- The fixed inner blade of a rotary mower. It chops what the outer, swinging blades leave.
- It turns at 2,800 rpm, clockwise seen from above.
- Datum: the shaft's axis. The blade lies flat under an 80 mm wide carrier bar, at right angles to it.
- Four M10 bolts on a 50 mm square and a 7/16 inch centre bolt pass through it. The centre bolt locates it.
- The deck's side walls stand 416 mm from the axis.
- Grass, brambles, sand and stones.
- A depot mechanic regrinds or replaces it.
- 600 a year, besides spares.

Sand wears the edge and stones chip it, so I use 450 HB wear steel, 4 mm thick. It comes hardened, and laser-cutting needs no heat treatment afterwards.

The blade is 560 × 80 mm. Its corners move at 83 m/s, and it stays well inside the deck's walls. At speed each half pulls with 0.70 kg × 0.14 m × 293² = 8.4 kN. Across two bolt holes, 232 mm² remain, which gives 36 MPa.

Only the leading edge of each end is ground, for 80 mm, at 25 degrees from the upper face. The cutting edge is then at the bottom, with a 0.5 mm land that chips less than a knife edge. Both ends are alike after half a turn, which keeps the blade balanced. The centre hole is 11.5 mm, close on its bolt; the other four are 11 mm and only clamp.

The model, in FreeCAD:

```python
"""Straight blade."""

import math

import FreeCAD as App
import Part
from FreeCAD import Vector

BACK = Vector(-1, 0, 0)
CLEAR = {3: 3.2, 4: 4.5, 5: 5.5, 6: 6.6, 8: 9, 10: 11, 12: 13.5}
BLADE_BOLT_SQUARE = 50
CARRIER_W = 80
STRAIGHT_L = 560
BLADE_T = 4
BEVEL_L, BEVEL_ANGLE, BEVEL_LAND = 80, 25, 0.5
BLADE_PILOT = 11.5  # centres the cutter on the crankshaft's bolt


def hub_holes():
    holes = [Part.makeCylinder(BLADE_PILOT / 2, BLADE_T)]
    for x in (-BLADE_BOLT_SQUARE / 2, BLADE_BOLT_SQUARE / 2):
        for y in (-BLADE_BOLT_SQUARE / 2, BLADE_BOLT_SQUARE / 2):
            holes.append(Part.makeCylinder(CLEAR[10] / 2, BLADE_T, Vector(x, y, 0)))
    return holes


def bevel(x, y, way):
    """What the grinder takes off an edge that runs BEVEL_L inward from x; way is the side that the edge faces."""
    back = (BLADE_T + 1 - BEVEL_LAND) / math.tan(math.radians(BEVEL_ANGLE))
    corners = [
        Vector(x, y, BEVEL_LAND),
        Vector(x, y, BLADE_T + 1),
        Vector(x, y - way * back, BLADE_T + 1),
    ]
    wedge = Part.Face(Part.makePolygon(corners + corners[:1]))
    return wedge.extrude(BACK * BEVEL_L)


blade = Part.makeBox(STRAIGHT_L, CARRIER_W, BLADE_T, Vector(-STRAIGHT_L / 2, -CARRIER_W / 2, 0))
blade = blade.cut(hub_holes())
wedge = bevel(STRAIGHT_L / 2, -CARRIER_W / 2, -1)
for angle in (0, 180):
    blade = blade.cut(wedge.rotated(Vector(0, 0, 0), Vector(0, 0, 1), angle))

result = blade.removeSplitter()
Part.show(result)
```
